A belt-driven rig gets its tension by moving the motor along a plate. Please design the fixed anchor for the M4 × 50 cap screw that pulls the motor's carrier to the left.

Datum: the plate's front face, midway between two 4.5 mm holes that stand 15 mm apart, one above the other. The plate is 5 mm thick, and M4 × 12 screws come through it from behind. The jack screw runs level through the datum's height, 4 mm in front of the plate, and threads into the carrier, whose edge is 37 mm to the right. Its head must stay within reach of a hex key from the left.

An 11 mm round spacer stands 14 mm to the left and 9 mm up. Tensioning pulls with about 150 N. We need two a year, for indoor use.

The anchor only has to hold a screw head against 150 N, so a small milled block of 6061-T6 is enough: 10 × 24 × 8 mm.

The jack screw passes a plain 4.5 mm hole, since its thread is in the carrier. Turning the head against the block's left face draws the carrier over. Under the 7 mm head about 23 mm² bears, which gives 7 MPa.

The block is 8 mm thick, so the hole, 4 mm off the plate, lies in its middle. Two M4 threads go right through at 15 mm pitch. The screws from behind reach 7 mm into them and don't come out at the front. Between each thread and the cross hole 3.2 mm of metal remains.

At 10 mm wide, the block ends 3.5 mm short of the spacer on the left, and the screw's head, once it sits against the block, clears it by 1.9 mm. On its way in from the left the head has no room to spare below the spacer, since their radii, 3.5 and 5.5 mm, make up the whole 9 mm. Keep the carrier slack, to the right, and tip the screw down in its 4.5 mm hole until the head is past, before the thread catches.

The model, in CadQuery:

```python
"""Tension block. The origin is on its front face, 8 mm in front of the datum on the plate; y points up, z away from the plate."""

import cadquery as cq

CLEAR = {3: 3.4, 4: 4.5, 5: 5.5}
CARRIER_T = 8
TENSION_W, TENSION_H, TENSION_HOLES = 10, 24, 15

block = (
    cq.Workplane("XY", origin=(0, 0, -CARRIER_T))
    .box(TENSION_W, TENSION_H, CARRIER_T, centered=(True, True, False))
    .faces(">Z")
    .workplane(centerOption="CenterOfBoundBox")
    .pushPoints([(0, -TENSION_HOLES / 2), (0, TENSION_HOLES / 2)])
    .hole(4)
    .faces(">X")
    .workplane(centerOption="CenterOfBoundBox")
    .hole(CLEAR[4])
)

result = block
```
